A motor turns this shaft at up to 3,000 rpm, and it drives a carriage through a ball nut. Positions run along the axis from the rail's motor end, positive into the rail.

- Nut: 2.381 mm balls on a 12.4 mm pitch circle, right-hand, 5 mm lead. Its centre travels from 44.5 to 109, and 4.4 further each way in a crash. Wiper teeth ride in the groove 20 mm either side of that centre; the wipers' bore is 12.2.
- The nut and wipers are threaded on over the far end.
- Fixed bearings: 10 mm bore, from −2 to −14. A 4 mm spacer and a 6.5 mm long M10 × 0.75 nut follow.
- Coupling: 8 mm bore, gripping 9 mm of shaft beyond the nut.
- Support bearing: 6 mm bore, from 154 to 159, inner ring 8.9 mm across, kept by a DIN 6799 size 5 ring.
- Peak load: 0.95 N m with 1,070 N either way.
- 5,000 a year.

Rolling balls call for a hard surface, so the shaft is bearing steel 100Cr6. It is turned, and its groove is chased in the lathe and hardened. Hardening warps the groove and leaves it too rough for the balls, so it is then ground, as the journals are.

The diameters step down from a 12 mm screw. That clears the wipers by 0.1 mm and leaves a 1 mm shoulder for the 10 mm bearings. The M10 thread slips through their bore, and the 8 mm stub slips through the M10 nut. Narrow undercuts let the grinding wheel run out at both bearing shoulders.

The groove is a gothic arch of 1.26 mm radius with its lips broken. It starts at 17, since a wiper tooth comes down to 20.1 in a crash. At the far end it runs out over a 1.5 mm chamfer, where the nut is threaded on. An 8 mm collar there touches only the support bearing's inner ring.

Stress is low: 1,070 N on the 8.8 mm neck before the thread is 18 MPa, and 0.95 N m on the stub gives 9 MPa in shear.

The model, in CadQuery:

```python
"""Short screw shaft."""

import math
import cadquery as cq

EDGE = 0.5
LEAD_IN = 0.3
SHORT = 0
RAIL_LENGTH = (150, 200)
STUB_D, STUB_L = (8, 6), (10, 14)
CONTACT_ANGLE = 45
SCREW_D, LEAD = 12, 5
NUT_BALL, BALL_CIRCLE_R, GROOVE_R = 2.381, 6.2, 1.26  # 3/32 inch balls
LEAD_ANGLE = math.degrees(math.atan2(LEAD, 2 * math.pi * BALL_CIRCLE_R))
GROOVE_FROM = 17
CREST_VEE_R, CREST_VEE_W = 5.6, 1.8  # tip of the 90 degree vee that breaks both lips of the screw's groove
PLATE_T = 9
FIXED_BORE = 10
SUPPORT_BORE = 6
SUPPORT_W = 5
SPIGOT_L = 2
LOCK_M = 10
JOURNAL_END, THREAD_FROM, THREAD_END = -16, -17.5, -25
STUB_END = [THREAD_END - length for length in STUB_L]
THREAD_RELIEF_D = 8.8
UNDERCUT_W, UNDERCUT_DEPTH = 0.8, 0.2  # run-out for the grinding wheel
COLLAR_D, COLLAR_L = 8, 0.5
CLIP_GROOVE_D = 5
CLIP_GROOVE_W = 0.8
TAIL_L = 2.5
CENTRE_D = 2.5
CENTRE_DEPTH = CENTRE_D / 2 / math.tan(math.radians(30))
SUPPORT_Y = PLATE_T - SUPPORT_W


def arch_centre(ball, radius):
    """How far an arch's flank has its centre from the ball's: back from the root, and aside."""
    shift, angle = radius - ball / 2, math.radians(CONTACT_ANGLE)
    return shift * math.cos(angle), shift * math.sin(angle)


def gothic_arch(x, y, toward, ball, radius):
    """Section of the raceway round a ball at x, y; its root points toward +x or -x."""
    back, aside = arch_centre(ball, radius)
    return (
        cq.Sketch()
        .push([(x - toward * back, y - aside)])
        .circle(radius)
        .reset()
        .push([(x - toward * back, y + aside)])
        .circle(radius, mode="i")
        .reset()
    )


def groove_turn(outward):
    """One right-hand turn of the ball groove about z, from +x: -1 the screw's, 1 the nut's. Its arch stands square to the helix."""
    section = gothic_arch(BALL_CIRCLE_R, 0, outward, NUT_BALL, GROOVE_R)
    if outward < 0:
        half = [(CREST_VEE_R, CREST_VEE_W / 2), (BALL_CIRCLE_R, CREST_VEE_W / 2 + BALL_CIRCLE_R - CREST_VEE_R)]
        vee = [(r, -w) for r, w in half] + half[::-1]
        section = section.polygon(vee + vee[:1]).clean()
    helix = cq.Wire.makeHelix(LEAD, LEAD, BALL_CIRCLE_R)
    return (
        cq.Workplane("XZ")
        .transformed(rotate=(LEAD_ANGLE, 0, 0))
        .placeSketch(section)
        .sweep(helix, isFrenet=True)
    )


def shaft_stations(module):
    """Along the shaft: end of the groove, support shoulder, clip groove and tail end."""
    shoulder = RAIL_LENGTH[module] + SUPPORT_Y
    return shoulder - COLLAR_L, shoulder, shoulder + SUPPORT_W, shoulder + SUPPORT_W + TAIL_L


module = SHORT

groove_end, shoulder, clip, tail = shaft_stations(module)
stub, lock, seat = STUB_D[module] / 2, LOCK_M / 2, FIXED_BORE / 2
crest, journal, end = SCREW_D / 2, SUPPORT_BORE / 2, STUB_END[module]
part = (
    cq.Workplane("XZ")
    .polyline([
        (0, end + CENTRE_DEPTH), (CENTRE_D / 2, end),
        (stub - EDGE, end), (stub, end + EDGE), (stub, THREAD_END),
        (lock - EDGE, THREAD_END), (lock, THREAD_END + EDGE), (lock, THREAD_FROM),
        (THREAD_RELIEF_D / 2, THREAD_FROM), (THREAD_RELIEF_D / 2, JOURNAL_END),
        (seat - LEAD_IN, JOURNAL_END), (seat, JOURNAL_END + LEAD_IN),
        (seat, -SPIGOT_L - UNDERCUT_W), (seat - UNDERCUT_DEPTH, -SPIGOT_L - UNDERCUT_W),
        (seat - UNDERCUT_DEPTH, -SPIGOT_L), (crest, -SPIGOT_L),
        (crest, groove_end - 3 * EDGE), (crest - 3 * EDGE, groove_end), (COLLAR_D / 2, groove_end),
        (COLLAR_D / 2, shoulder), (journal - UNDERCUT_DEPTH, shoulder),
        (journal - UNDERCUT_DEPTH, shoulder + UNDERCUT_W), (journal, shoulder + UNDERCUT_W),
        (journal, clip), (CLIP_GROOVE_D / 2, clip), (CLIP_GROOVE_D / 2, clip + CLIP_GROOVE_W),
        (journal, clip + CLIP_GROOVE_W), (journal, tail - LEAD_IN), (journal - LEAD_IN, tail),
        (CENTRE_D / 2, tail), (0, tail - CENTRE_DEPTH),
    ])
    .close()
    .revolve(360, (0, 0), (0, 1))
)
turn = groove_turn(-1)
for z in range(GROOVE_FROM, math.ceil(groove_end + GROOVE_R), LEAD):
    part = part.cut(turn.translate((0, 0, z)))

result = part
```
